This plate is the visible front of a laser supply unit, lying over a perforated steel sheet through which the unit draws its cooling air. The unit's face is 155 mm wide and 272 mm high. Measured from the middle of its lower edge, the perforations run from 14 to 156 mm up and 64 mm to each side, with an opening in the chassis wall behind them from 19 to 157 mm up and 60 mm to each side, and at least 110 cm² of them must stay open. Above them a stop button, a key switch and a rocker sit on the steel sheet, within 50 mm of the centre line and between 188 and 242 mm up, and fingers need room around them. The chassis accepts M3 fixings at 261 mm up, 50 mm to each side, and at 10 mm up in the middle; no screw heads should show in front. Order quantity: 12 a year.

The plate has to frame the controls and leave the air path open while still looking like one face. Flat 4 mm aluminium 5052-H32 is laser-cut to 155 × 272 mm with no bends.

One window, 122 × 69 mm, surrounds all three controls and leaves about 10 mm or more beyond them at the sides and top. Below it, three triangles open the perforations: a large one pointing down and a smaller one on each side. Their areas are 78 cm² and twice 23.5 cm², together 125 cm². The chassis wall closes the outer and lower margins of the side ones, which leaves 18.5 cm² of each and 115 cm² in all for the air, still above the 110 cm² needed. The ribs between them are 18 to 20 mm wide and form a V that ties top to bottom.

Studs pressed into 3 mm holes replace screws, so nothing is driven from the front. They sit in the 20 mm band above the control window and in the solid strip under the V.

The model, in CadQuery:

```python
"""Laser front."""

import cadquery as cq

HOOD_T = 1.5
HOOD_GAP = 0.5
LASER_BOX = (152, 415, 270)
LASER_W, LASER_H = LASER_BOX[0] + 2 * HOOD_T, LASER_BOX[2] + HOOD_GAP + HOOD_T
FRONT_T = 4
CONTROL_WINDOW = (122, 183, 252)
VEE_WINDOW, SIDE_WINDOW = ((-59, 155), (0, 22), (59, 155)), ((63, 114), (16, 14), (63, 14))
FRONT_STUDS = ((-50, 261), (50, 261), (0, 10))


def outline(points, radius):
    return cq.Workplane("XY").polyline(points).close().extrude(FRONT_T).edges("|Z").fillet(radius)


def rounded(w, h, r, at):
    return cq.Workplane("XY").center(*at).rect(w, h).extrude(FRONT_T).edges("|Z").fillet(r)


def make_laser_front():
    width, z0, z1 = CONTROL_WINDOW
    front = rounded(LASER_W, LASER_H, 3, at=(0, LASER_H / 2))
    front = front.cut(rounded(width, z1 - z0, 2, at=(0, (z0 + z1) / 2)))
    for window in (VEE_WINDOW, SIDE_WINDOW, [(-x, z) for x, z in SIDE_WINDOW]):
        front = front.cut(outline(window, radius=1))
    return front.faces(">Z").workplane(origin=(0, 0, 0)).pushPoints(FRONT_STUDS).hole(3)


result = make_laser_front()
```
